On top of a water cannon's stainless pipe, 88.9 mm outside with a 5.5 mm wall, stands a valve that feeds a cooling spray. Design the branch between them. The valve has a G3/4 female thread 17 mm deep, and its lower face, 33 mm across flats, must sit 34.5 mm above the pipe's crown. The pipe may be drilled 24 mm. 1.7 L/s pass at up to 1.4 MPa, and valve and spray head weigh about 2 kg, with their centre some 100 mm above the branch's top, on a vehicle that jolts. The branch stays on the pipe for life. One a machine, 100 a year.

A bare threaded stub would be thin just where the vehicle's jolts bend it, so the branch gets a broad foot. It is turned from 304, like the pipe, and welded on.

A spigot of 23.8 mm drops 4 mm into the drilled hole, centres the branch, and stays inside the 5.5 mm wall, out of the stream. The foot is 40 mm across and 16 high, with a 3 mm chamfer below that leaves room for the weld along the crown, where the flat foot touches the pipe. To both sides the pipe curves away, and the weld must fill a gap that grows to 3.4 mm at the chamfer's inner edge. Above the foot the body narrows to 33 mm, the valve's own width, and ends in a flat shoulder at the height asked for.

The G3/4 thread is 11 mm long, with a 3 mm relief so that the valve screws down to the shoulder. At five times gravity, 2 kg bend the relief with about 10 N m, or 10 MPa. The bore is 16 mm: 1.7 L/s run at 8.5 m/s and lose little pressure.

The model, in CadQuery:

```python
"""Spray boss."""

import cadquery as cq

G34 = (26.44, 1.814)
PIPE_D = 88.9
ELBOW_R = 76
PAN_WHEEL_Z = 753
SWIVEL_END = 54
TOP_Z = PAN_WHEEL_Z + SWIVEL_END + ELBOW_R
SPRAY_HOLE = 24
VALVE_Z = 962


def half_section(*corners):
    """The section of a turned piece through corners (diameter, z) or (diameter, z, chamfer)."""
    spots, points = [cq.Vector(c[0] / 2, c[1]) for c in corners], []
    for k, corner in enumerate(corners):
        here, near = spots[k], (spots[k - 1], spots[(k + 1) % len(spots)])
        points += [here + (other - here).normalized() * corner[2] for other in near] if len(corner) > 2 else [here]
    return cq.Workplane("XZ").polyline([(p.x, p.y) for p in points]).close()


SPRAY_BOSS_H = VALVE_Z - TOP_Z - PIPE_D / 2


def pipe_stub(z, way):
    """The corners of a G3/4 stub with its relief, from a shoulder at z."""
    return [(23.8, z), (23.8, z + 3 * way), (G34[0], z + 3 * way), (G34[0], z + 14 * way, 1.3), (16, z + 14 * way)]


boss = half_section(
    (16, -4),
    (SPRAY_HOLE - 0.2, -4, 0.5),
    (SPRAY_HOLE - 0.2, 0),
    (40, 0, 3),
    (40, 16, 2),
    (33, 16),
    (33, SPRAY_BOSS_H),
    *pipe_stub(SPRAY_BOSS_H, 1),
).revolve(360, (0, 0, 0), (0, 1, 0))

result = boss
```
